This is the clockwise propeller (seen from above) of a 50 g toy quadcopter; two of the four rotors use it. Heights are from the motor's upper face, mm.
- Shaft: 1.0 across, 5 long, smooth. The propeller must go on and come off by hand.
- A fixed cap round the shaft is 0.7 high, with a 4.4 hole.
- Bosses of the surrounding hoop reach in to radius 21.2; keep at least 1.5 away from them.
- Cage spokes pass overhead at 10.5; beyond radius 15 they slope down, to 8.8 at radius 19.5. The arms below stay under the motor's face within radius 19.5.
- Hover: 0.12 N of lift at 33,000 rpm, with about 0.55 mN m from the motor. Full throttle: 41,000 rpm.
- It hits curtains and furniture.
- Whoever fits it must be able to tell it from the anticlockwise one.
- 400,000 a year, plus spares.

Lift comes cheapest from a large disc, so the blades run out to radius 19.5 mm and keep 1.7 mm from the hoop's bosses. Two blades are moulded in one piece with the hub. PP is light and bends when a tip strikes something.

The blade is widest, 5.8 mm in plan, at radius 10. The pitch falls from 30° at the root to 11° at the tip, because the tip moves much faster: π × 0.039 × 41,000/60 = 84 m/s. The section is a cambered aerofoil, 0.78 mm thick in the middle so that the melt reaches the tip, and 0.2 mm at the trailing edge.

The bore is 4 mm deep. Its first 1.8 mm, at 1.06 mm, only guides the shaft; the last 2.2 mm, at 0.97, grips it. That keeps the push low enough for fingers. With the shaft bottomed, the stem stands 0.3 mm above the cap. One raised pip under each blade marks this hand.

The model, in CadQuery:

```python
"""Propeller A. Turns clockwise, seen from above. z = 0 is the blades' plane, 4.4 mm above the motor's upper face."""

import math
import cadquery as cq

HUB_D, HUB_LOW, HUB_TOP, HUB_ROUND, STEM_D, STEM_LOW = 3.5, -1.4, 2.7, 1.3, 2.7, -3.4
PROP_BORE_D, PROP_BORE_L = 0.97, 4  # pressed on until the 1 mm shaft bottoms
PROP_GUIDE_D, PROP_GUIDE_L = 1.06, 1.8  # the bore's mouth only guides the shaft, so that a pinch of about 30 N moves the hub
BLADE = [(1.2, 2.2, 30), (4, 3.8, 30), (7, 5.1, 26), (10, 5.8, 21), (13, 5.7, 17), (16, 4.8, 14), (18.3, 3.3, 12), (19.5, 1.3, 11)]  # radius, width, pitch angle
CAMBER = 0.06
AEROFOIL = [(0, 0.25), (0.06, 0.58), (0.18, 0.76), (0.45, 0.78), (0.72, 0.74), (0.88, 0.5), (1, 0.2)]  # share of the chord, thickness; the middle has the least wall that PP fills
PIP_D = 0.9
PIP_H = 0.2
PIP_PITCH = 1.6
PIP_R = 4


def tan(degrees):
    return math.tan(math.radians(degrees))


def polar(r, degrees):
    return (r * math.cos(math.radians(degrees)), r * math.sin(math.radians(degrees)))


def bore(d, mouth, end, draft=0, lead=0.2):
    """A cored hole from z = mouth to z = end, d across at half its depth, with a lead-in."""
    inward, slope = math.copysign(lead, end - mouth), abs(end - mouth) / 2 * tan(draft)
    return (
        cq.Workplane("XZ")
        .polyline([(0, mouth), (d / 2 + slope + lead, mouth), (d / 2 + slope, mouth + inward), (d / 2 - slope, end), (0, end)])
        .close()
        .revolve(360, (0, 0, 0), (0, 1, 0))
    )


def pip_count(hand):
    return 1 if hand < 0 else 2


def pip():
    """A raised mark, half sunk in the face z = 0."""
    return cq.Solid.makeCone(PIP_D / 2 + PIP_H, PIP_D / 2 - PIP_H, 2 * PIP_H, pnt=cq.Vector(0, 0, -PIP_H))


def camber_line(r, width, pitch, hand):
    """Stations along a section's middle line, from its leading edge, which is the high one."""
    return [cq.Vector(r, hand * width * (0.5 - s), width * ((0.5 - s) * tan(pitch) + 4 * CAMBER * s * (1 - s))) for s, _ in AEROFOIL]


def chord_curve(points):
    return cq.Edge.makeSpline(points, parameters=[s for s, _ in AEROFOIL])


def blade_section(r, width, pitch, hand):
    """A cambered aerofoil with a blunt nose and a fine trailing edge."""
    line = camber_line(r, width, pitch, hand)
    back, face = ([p + cq.Vector(0, 0, side * t / 2 / polar(1, pitch)[0]) for p, (_, t) in zip(line, AEROFOIL)] for side in (1, -1))
    return cq.Wire.assembleEdges([
        chord_curve(back),
        cq.Edge.makeLine(back[-1], face[-1]),
        chord_curve(face),
        cq.Edge.makeLine(back[0], face[0]),
    ])


hand = -1

aerofoil = cq.Solid.makeLoft([blade_section(*row, hand) for row in BLADE])
blade = cq.Workplane(obj=aerofoil)
for k in range(pip_count(hand)):
    below = cq.Vector(PIP_R + k * PIP_PITCH, 0, STEM_LOW)
    chord = cq.Edge.makeLine(below, below + cq.Vector(0, 0, HUB_TOP - STEM_LOW)).intersect(aerofoil)
    underside = min((v.Center() for v in chord.Vertices()), key=lambda p: p.z)
    normal = aerofoil.facesIntersectedByLine(below, cq.Vector(0, 0, 1))[0].normalAt(underside)
    blade = blade.union(cq.Workplane(obj=pip().moved(cq.Location(cq.Plane(origin=underside, normal=normal)))))

hub = (
    cq.Workplane("XZ")
    .moveTo(0, STEM_LOW)
    .lineTo(STEM_D / 2 - 0.05, STEM_LOW)
    .lineTo(STEM_D / 2, HUB_LOW - 0.4)
    .lineTo(HUB_D / 2, HUB_LOW)
    .lineTo(HUB_D / 2, HUB_TOP - HUB_ROUND)
    .tangentArcPoint((HUB_D / 2 - HUB_ROUND, HUB_TOP), relative=False)
    .lineTo(0, HUB_TOP)
    .close()
    .revolve(360, (0, 0, 0), (0, 1, 0))
)

result = (
    hub.union(blade)
    .union(blade.rotate((0, 0, 0), (0, 0, 1), 180))
    .cut(bore(PROP_GUIDE_D, STEM_LOW, STEM_LOW + PROP_GUIDE_L))
    .cut(bore(PROP_BORE_D, STEM_LOW + PROP_GUIDE_L, STEM_LOW + PROP_BORE_L, lead=(PROP_GUIDE_D - PROP_BORE_D) / 2))
)
```
